- Keeps rain and dust out of an electronics bay, between a sloping hood and its hinged hatch.
- Datum: the middle of the hatch, on the hood's skin.
- The hatch meets the seal with the edge of its 2 mm sheet, along a rectangle 528 × 423 mm measured outside. Closed, this edge stands 3.7 mm above the skin.
- The opening in the skin is 484 × 379 mm, on the same middle.
- The seal is glued to the hood's skin.
- Hinge feet begin 5.5 mm beyond the hatch's upper edge.
- Two hinges and two hand latches hold the hatch down; closing it must stay easy by hand.
- Opened often, outdoors, in sun and rain.
- Yearly need: 6.

A thin sheet edge presses into this seal, so it has to be soft and must not soak up water, and it has to stand the sun: closed-cell EPDM foam, 5 mm thick. Closed to 3.7 mm, it is squeezed by 1.3 mm, or 26%. At an assumed 50 kPa, the rim's 3800 mm² push back with 190 N, about 50 N at each hinge and latch.

The ring is 10 mm wide, 532 × 427 mm outside and 512 × 407 inside. It reaches 2 mm beyond the hatch's edge, which stays clear of the hinge feet, and 6 mm inside the sheet, which allows for a hatch that hangs slightly off. Its inner edge stays 14 mm from the opening, so nothing catches it there.

I laser-cut it in one piece from sheet. The foam must be free of chloroprene and PVC, which give off hydrogen chloride under the laser. A strip would waste less foam but leave a joint that can leak, and six a year don't pay for a cutting die.

CAD program (build123d, mm):

```python
"""Hatch gasket. z = 0 lies on the hood's skin and y runs up its slope. The origin is 239.5 up the slope from the hatch's middle, 28 beyond the hatch's upper edge."""

import math
from build123d import *

FOAM = 5
HATCH_W = 528
HATCH_L = 423
HATCH_DOWN = 28
CUT = Mode.SUBTRACT


def outline(points, plane=Plane.XY):
    """A face through points (x, y), or (x, y, r) where the corner is rounded."""
    ends = []
    for before, here, after in zip([points[-1], *points], points, [*points[1:], points[0]]):
        at, r = Vector(*here[:2]), here[2] if len(here) > 2 else 0
        back, ahead = (Vector(*before[:2]) - at).normalized(), (Vector(*after[:2]) - at).normalized()
        half = math.radians(back.get_angle(ahead)) / 2
        middle = at + (back + ahead).normalized() * (r / math.sin(half) - r) if r else None
        ends.append((at + back * r / math.tan(half), middle, at + ahead * r / math.tan(half)))
    edges = []
    for (start, middle, end), following in zip(ends, [*ends[1:], ends[0]]):
        if middle is not None:
            edges.append(Edge.make_three_point_arc(start, middle, end))
        if (following[0] - end).length > 1e-6:
            edges.append(Edge.make_line(end, following[0]))
    face = Face(Wire(edges))
    return plane * (face if face.normal_at().Z > 0 else -face)


def rectangle(w, h, r=0, x=0, y=0, plane=Plane.XY):
    return outline([(x + u * w / 2, y + v * h / 2, r) for u, v in ((-1, -1), (1, -1), (1, 1), (-1, 1))], plane)


HATCH_MID = -HATCH_DOWN - HATCH_L / 2

with BuildPart() as gasket:
    extrude(rectangle(HATCH_W + 4, HATCH_L + 4, 4, y=HATCH_MID), amount=FOAM)
    extrude(rectangle(HATCH_W - 16, HATCH_L - 16, 4, y=HATCH_MID), amount=FOAM, mode=CUT)

result = gasket.part
```
